In a small servo's gear train, this shaft takes torque from a wheel that it carries and drives the output wheel. Heights are in mm from the rear bush's flange face.
- Rear bush: bore 3, from −3.3 to 0; hole ends at −3.85. Load up to 370 N.
- Front bush: bore 3, from 10.4 to 12.75; solid floor at 12.8. Load up to 240 N.
- Output wheel: 49 teeth, module 0.4, 20°, shift −0.4, at 12 centres, from 0.2 to 5.2; 450 N tangential at stall. Step 4.45 to 1.
- Carried wheel: 40 teeth, 2.5 wide, from 5.8 to 8.3, fitted from the front; must not slip at 1 N m.
- Another wheel, 16.56 across at 10 centres, passes from 8.6 to 10.1.
- 312 rpm, both ways, greased for life.
- 1,500 a year.

The step of 4.45 gives an 11-tooth pinion whose root circle is only 3.7 mm. Bored for a 3 mm axle it would keep a wall of about 0.35 mm, so the teeth are cut on the spindle itself. It is turned and hobbed from 16MnCr5, case-hardened, and ground on its journals to 2.97 mm for running play.

The same teeth continue forward, cropped from 5.52 to 4.7 mm. The wheel is pressed on this toothed stub and laser-welded before hardening. It cannot slip, and the full teeth behind form its shoulder.

The passing wheel leaves a radius of 1.72 mm. The neck there is 3.1 mm thick and clears it by 0.17. At the stub the front load bends it: 240 N × 3.3 mm / 2.9 mm³ ≈ 270 MPa, with a 0.25 mm fillet in the corner.

That neck leaves no useful shoulder at the front bush, so the spindle's end stops on the hole's floor, with 0.08 mm of room there.

The model, in FreeCAD:

```python
"""Third spindle. Z points to the front, and the rear bush's flange face lies at Z = 3.6."""

import math
import FreeCAD as App
import Part
from FreeCAD import Vector

LEAD = 0.3
MODULE = {1: 0.3, 2: 0.3, 3: 0.4, 4: 0.4}
PINION_TEETH = {1: 12, 2: 10, 3: 10, 4: 11}
WHEEL_Z = {1: 7.8, 2: 12.2, 3: 9.4, 4: 3.8}  # rear faces
WHEEL_B = {1: 1.3, 2: 1.5, 3: 2.5, 4: 5}
PRESSURE_ANGLE, SHIFT = 20, 0.4  # pinions are shifted out, wheels in
STUB_D = {1: 3.3, 2: 4.3, 3: 4.7}


def polar(radius, degrees):
    return Vector(radius * math.cos(math.radians(degrees)), radius * math.sin(math.radians(degrees)), 0)


def pinion_d(stage):
    return MODULE[stage] * (PINION_TEETH[stage] + 2 + 2 * SHIFT)


DECK, WHEEL_FLOOR, ROOF = 7.4, 3.3, 14.3
SMALL_BUSH, LARGE_BUSH, NOSED_BUSH = (2, 4, 4.8, 1.5), (3, 5, 5.8, 3), (3, 5, 5.8, 1.55)
BUSH_FLANGE = 0.3
BUSH_ROOM = 0.55
JOURNAL_PLAY = 0.03
END_PLAY = 0.08
REAR_BUSH = {1: (SMALL_BUSH, DECK), 2: (SMALL_BUSH, DECK), 3: (LARGE_BUSH, WHEEL_FLOOR)}
FRONT_BUSH = {1: SMALL_BUSH, 2: SMALL_BUSH, 3: NOSED_BUSH}
NECK_D, NECK_R, JOURNAL_EDGE = 3.1, 0.25, 0.2  # the third spindle's neck, where the second wheel passes it
Z_AXIS = Vector(0, 0, 1)


def gear_outline(module, teeth, shift, across=None):
    """Involute teeth with root fillets, one on +X; across shortens them to that diameter."""
    alpha, pitch_r = math.radians(PRESSURE_ANGLE), module * teeth / 2
    base_r, root_r = pitch_r * math.cos(alpha), pitch_r - module * (1.25 - shift)
    tip_r = across / 2 if across else pitch_r + module * (1 + shift)
    fillet_r = 0.38 * module
    foot_r = max(base_r, root_r + fillet_r)

    def half(r):
        roll = math.acos(min(1, base_r / r))
        thick = (math.pi / 2 + 2 * shift * math.tan(alpha)) / teeth
        return math.degrees(thick + math.tan(alpha) - alpha - math.tan(roll) + roll)

    gap = 180 / teeth
    flank = (foot_r, (foot_r + tip_r) / 2, tip_r)
    edges = []
    for k in range(teeth):
        mid = 2 * gap * k
        for points in (
            [polar(r, mid - half(r)) for r in flank],
            [polar(tip_r, mid + side * half(tip_r)) for side in (-1, 0, 1)],
            [polar(r, mid + half(r)) for r in reversed(flank)],
            [polar(foot_r, mid + half(foot_r)), polar(root_r, mid + gap), polar(foot_r, mid + 2 * gap - half(foot_r))],
        ):
            edges.append(Part.Arc(*points).toShape())
    return Part.Face(Part.Wire(edges))


def pinion_outline(stage, across=None):
    return gear_outline(MODULE[stage], PINION_TEETH[stage], SHIFT, across=across)


def section(*points):
    """Half section (radius, z) of a turned piece."""
    corners = [Vector(x, 0, z) for x, z in points]
    return Part.Face(Part.makePolygon(corners + corners[:1]))


def spindle_steps(axis):
    """Diameter, start and end of each length of a pinion spindle, rear to front, by name."""
    bush, floor = REAR_BUSH[axis]
    low, high = floor + BUSH_FLANGE + END_PLAY, ROOF - BUSH_FLANGE - END_PLAY
    wheel_rear, wheel_front = WHEEL_Z[axis], WHEEL_Z[axis] + WHEEL_B[axis]
    tip, stub = pinion_d(axis + 1), STUB_D[axis]
    end = ROOF + FRONT_BUSH[axis][3] + 0.2
    if axis == 3:  # its front journal leaves no room for a shoulder; spur teeth give no thrust, and the seat's floor limits the float
        high, end = ROOF - BUSH_FLANGE - 0.2, ROOF + FRONT_BUSH[axis][3] + BUSH_ROOM - END_PLAY
    middle = {1: {"stub": (stub, low, wheel_front), "teeth": (tip, wheel_front, high)},
              2: {"teeth": (tip, low, wheel_rear), "stub": (stub, wheel_rear, high)},
              3: {"teeth": (tip, low, wheel_rear), "stub": (stub, wheel_rear, wheel_front), "neck": (NECK_D, wheel_front, high)}}[axis]
    return {"rear journal": (bush[0] - JOURNAL_PLAY, floor - bush[3] + 0.1, low), **middle, "front journal": (FRONT_BUSH[axis][0] - JOURNAL_PLAY, high, end)}


def stub_end(axis):
    """The level at which the wheel goes on, and the way in which that end looks."""
    steps = spindle_steps(axis)
    return (steps["stub"][2], 1) if steps["stub"][1] > steps["teeth"][1] else (steps["stub"][1], -1)


axis = 3

steps, (level, way), r = spindle_steps(axis), stub_end(axis), STUB_D[axis] / 2
pieces = []
for name, (d, start, end) in steps.items():
    if name in ("teeth", "stub"):
        outline = pinion_outline(axis + 1, d)
        outline.translate(Vector(0, 0, start))
        pieces.append(outline.extrude(Vector(0, 0, end - start)))
    else:
        pieces.append(Part.makeCylinder(d / 2, end - start, Vector(0, 0, start)))
spindle = pieces[0]
for piece in pieces[1:]:
    spindle = spindle.fuse(piece)
spindle = spindle.removeSplitter()

if "neck" in steps:
    corner = [e for e in spindle.Edges if e.isClosed() and abs(e.CenterOfMass.z - level) < 0.01]
    spindle = spindle.makeFillet(NECK_R, corner)

lead_in = section((r - LEAD, level), (r + LEAD, level), (r + LEAD, level - 2 * way * LEAD)).revolve(Vector(0, 0, 0), Z_AXIS, 360)
lead_in.rotate(Vector(0, 0, 0), Z_AXIS, 180 / PINION_TEETH[axis + 1])  # its seam lies in a tooth gap
spindle = spindle.cut(lead_in)  # lead-in for the wheel

bottom, top = steps["rear journal"][1], steps["front journal"][2]
ends = [e for e in spindle.Edges if min(abs(e.CenterOfMass.z - bottom), abs(e.CenterOfMass.z - top)) < 0.01]
spindle = spindle.makeChamfer(JOURNAL_EDGE, ends)

result = spindle
Part.show(result)
```
